In a spring-driven brake, a hardened roller is wedged against a fixed track with 1,500 N. This part is that track, and it also sets the brake's clearance.

Depths are from the outer face of a steel block. The block has an M16 × 1 thread, 5.8 mm deep, with a core of about 15 mm. The roller touches at a depth of 4.9 mm. It is 4 mm thick and 8 mm long, and its middle lies 1 mm off the thread's axis, along its length. Under load its line of contact lies within 3.5 mm to either side of that axis.

With the brake released, the clearance must be 0.06 mm. It is set at assembly, and again once the brake has worn, from outside and without taking the block apart. Nothing may stand out of the face. Greased; 400 a year.

A screwed cap does both jobs. At 1 mm pitch, 0.06 mm is 22 degrees: with the brake released, the cap is run in until the brake binds, backed off by that angle and fixed with removable thread locker.

Face to track it is 4.9 mm thick. The thread takes 3.9 mm, about 3 mm of it full, and carries 1,500 / (π × 16 × 3) = 10 N/mm² in shear.

The last 1 mm is a plain nose, 14.4 mm across. It clears the thread's core and is wide enough for the whole 8 mm roller at 3.5 mm off centre. The roller presses on it with about 1,900 N/mm² in line contact, so the nose is case-hardened to 60 HRC and ground. The thread stays soft and tough, which is why I choose 16MnCr5.

Two 2 mm holes, 12 mm apart and 2.2 mm deep, take a pin spanner from outside.

CAD program (build123d, mm):

```python
"""Adjusting cap. M16 x 1; the roller runs on its nose. With the brake released it is run in until the brake binds, backed off by 22 degrees, and fixed with thread locker."""

import math
from collections import namedtuple
from build123d import *

Cut = namedtuple("Cut", "kind d depth pitch", defaults=(0,))
Holes = namedtuple("Holes", "name normal points lead cuts")
UP = (0, 0, 1)
DRILL_ANGLE = 140
EDGE = 0.3
CONE, CONE_ANGLE = 0.9, 30  # a cone cut begins so much wider than its bore; this part has none
CONE_L = CONE / 2 / math.tan(math.radians(CONE_ANGLE))
WIDTH = 77
SIDE_Y = WIDTH / 2
BLOCK_T = 21.5
BLOCK_FACE = SIDE_Y + BLOCK_T
CLAMP_Y = 49.3
ADJUSTER_D = 16
ADJUSTER_PINS = 12
ROLLER_D = 4
WEDGE_T = 3.6
ADJUSTER_NOSE_D, ADJUSTER_NOSE_L = 14.4, 1
ADJUSTER_T = BLOCK_FACE - (CLAMP_Y + WEDGE_T / 2 + ROLLER_D)


def pin_holes(circle, z, d, depth, lead=0):
    """Two holes for a pin spanner."""
    return Holes("spanner holes", UP, [(s * circle / 2, 0, z) for s in (-1, 1)], lead, [Cut("drill", d, depth)])


ADJUSTER_HOLES = pin_holes(ADJUSTER_PINS, 0, 2, 2.2)


def at(point, normal, spin=0):
    """The place at point whose z is normal, turned about it by spin; its x is the part's x, or y if the normal lies along x."""
    return Plane(point, x_dir=(0, 1, 0) if normal[0] else (1, 0, 0), z_dir=normal).location * Rot(0, 0, spin)


def point_length(d):
    return d / 2 / math.tan(math.radians(DRILL_ANGLE / 2))


def section(points):
    """A half section of (diameter, z) points, to revolve about z."""
    with BuildSketch(Plane.XZ) as sketch:
        Polygon(*[(d / 2, z) for d, z in points], align=None)
    return sketch.sketch


def hole_form(holes):
    """The room of one hole, its mouth at the origin."""
    widest = max(cut.d for cut in holes.cuts)
    with BuildPart() as form:
        for cut in holes.cuts:
            if cut.kind == "cone":
                revolve(section([(0, -cut.depth), (cut.d + CONE, -cut.depth), (cut.d, -cut.depth - CONE_L), (0, -cut.depth - CONE_L)]), Axis.Z)
            else:
                point = point_length(cut.d) if cut.kind == "drill" else 0
                revolve(section([(0, 0), (cut.d, 0), (cut.d, -cut.depth), (0, -cut.depth - point)]), Axis.Z)
        if holes.lead:
            revolve(section([(0, 0), (widest + 2 * holes.lead, 0), (widest, -holes.lead), (0, -holes.lead)]), Axis.Z)
    return form.part


def hole_forms(*table):
    return [at(point, holes.normal) * form for holes in table for form in [hole_form(holes)] for point in holes.points]


def solid_section(outline):
    return section([(0, outline[0][1]), *outline, (0, outline[-1][1])])


ADJUSTER_THREAD_L = ADJUSTER_T - ADJUSTER_NOSE_L
ADJUSTER_OUTLINE = [(ADJUSTER_NOSE_D - 2 * EDGE, -ADJUSTER_T), (ADJUSTER_NOSE_D, EDGE - ADJUSTER_T), (ADJUSTER_NOSE_D, -ADJUSTER_THREAD_L), (ADJUSTER_D - 1.2, -ADJUSTER_THREAD_L),
                    (ADJUSTER_D, 0.6 - ADJUSTER_THREAD_L), (ADJUSTER_D, -EDGE), (ADJUSTER_D - 2 * EDGE, 0)]

with BuildPart() as cap:
    revolve(solid_section(ADJUSTER_OUTLINE), Axis.Z)
    add(hole_forms(ADJUSTER_HOLES), mode=Mode.SUBTRACT)

result = cap.part
```
